The guard round a tool magazine is a rolled steel sheet, 1.52 mm thick, with an inside radius of 563 mm. It is screwed down near its front edge only. The rear edge is 336 mm away from those screws, and would go out of round when leaned on or handled.

Design what keeps that edge round.

- Tools pass inside the sheet at a radius of 555 mm, and this clearance must not shrink.
- The sheet is open over 26° at the bottom, where tools swing out. Nothing may bridge the gap.
- Outside, stay within the magazine body's outline, 568 mm in radius.
- It becomes one unit with the sheet, and is painted and handled with it among coolant mist.
- Yearly need: 300.

The inside has only 8 mm between sheet and tools, so the stiffener goes outside. There the sheet's surface is at 564.52 mm and the limit at 568 mm, which leaves room for a flat band but not for an angle or a tube.

The band is 3.04 mm thick and ends at 567.56 mm. Joined to the sheet it makes a 4.56 mm edge. Stiffness grows with the cube of thickness, so over the band's width the edge resists bending up to (4.56/1.52)³ = 27 times as well as the sheet alone.

It is 30 mm wide, flush with the rear edge, and lies flat on the sheet for spot welding. It is made of DC01, which rolls well and welds to a guard of ordinary sheet steel.

Paint doesn't reach into the 30 mm lap between the weld spots, and coolant mist would creep in there and rust it. Both meeting faces therefore get a weld-through zinc primer before welding, and the lap's seams are sealed all round with a paintable seam sealer before the unit is painted. The guard's designer is asked to call for the same primer on the rear 30 mm of the sheet's outside.

The band covers 334° and stops at the same two angles as the guard, so the bottom stays open. It is cut as a straight strip and rolled, and its long edges are broken 0.3 mm.

The model, in OpenSCAD:

```openscad
// Wrap hoop, the band round the guard's rear edge. The magazine's axis is y, toward the rear;
// y = 0 is the magazine body's flat face, 29 mm in front of the guard's screws.
// Steel DC01. Weld-through zinc primer on the inner face before spot welding;
// the lap's seams are sealed all round before the unit is painted.

$fn = 720;

EDGE_BREAK = 0.3;  // on cut edges that a hand meets
THIN_SHEET = 1.52;
SHEET = 3.04;
WRAP_R = 563;
WRAP_END_Y = 365;
WRAP_GAP = 13;
HOOP_WIDTH = 30;
eps = 0.1;

// The band's section, radius in x and width in y, with its four corners broken.
module band_section(inner, outer, width, c) {
    polygon([
        [inner + c, 0], [outer - c, 0],
        [outer, c], [outer, width - c],
        [outer - c, width], [inner + c, width],
        [inner, width - c], [inner, c]
    ]);
}

// Cuts the inner and outer corners of a band end that lies along x.
module end_break(inner, outer, width, c) {
    translate([0, 0, -eps])
        linear_extrude(width + 2 * eps) {
            polygon([[inner - eps, -eps], [inner + c + eps, -eps], [inner - eps, c + eps]]);
            polygon([[outer + eps, -eps], [outer + eps, c + eps], [outer - c - eps, -eps]]);
        }
}

// A rolled band at the wrap's free edge, open where the tools swing down.
module wrap_band(inner, thickness, width) {
    outer = inner + thickness;
    translate([0, WRAP_END_Y, 0])
        rotate([90, 0, 0])
            difference() {
                rotate([0, 0, WRAP_GAP - 90])
                    rotate_extrude(angle = 360 - 2 * WRAP_GAP)
                        band_section(inner, outer, width, EDGE_BREAK);
                for (side = [0, 1])
                    mirror([side, 0, 0])
                        rotate([0, 0, WRAP_GAP - 90])
                            end_break(inner, outer, width, EDGE_BREAK);
            }
}

module wrap_hoop() {  // keeps the wrap's free edge round
    wrap_band(WRAP_R + THIN_SHEET, SHEET, HOOP_WIDTH);
}

wrap_hoop();
```
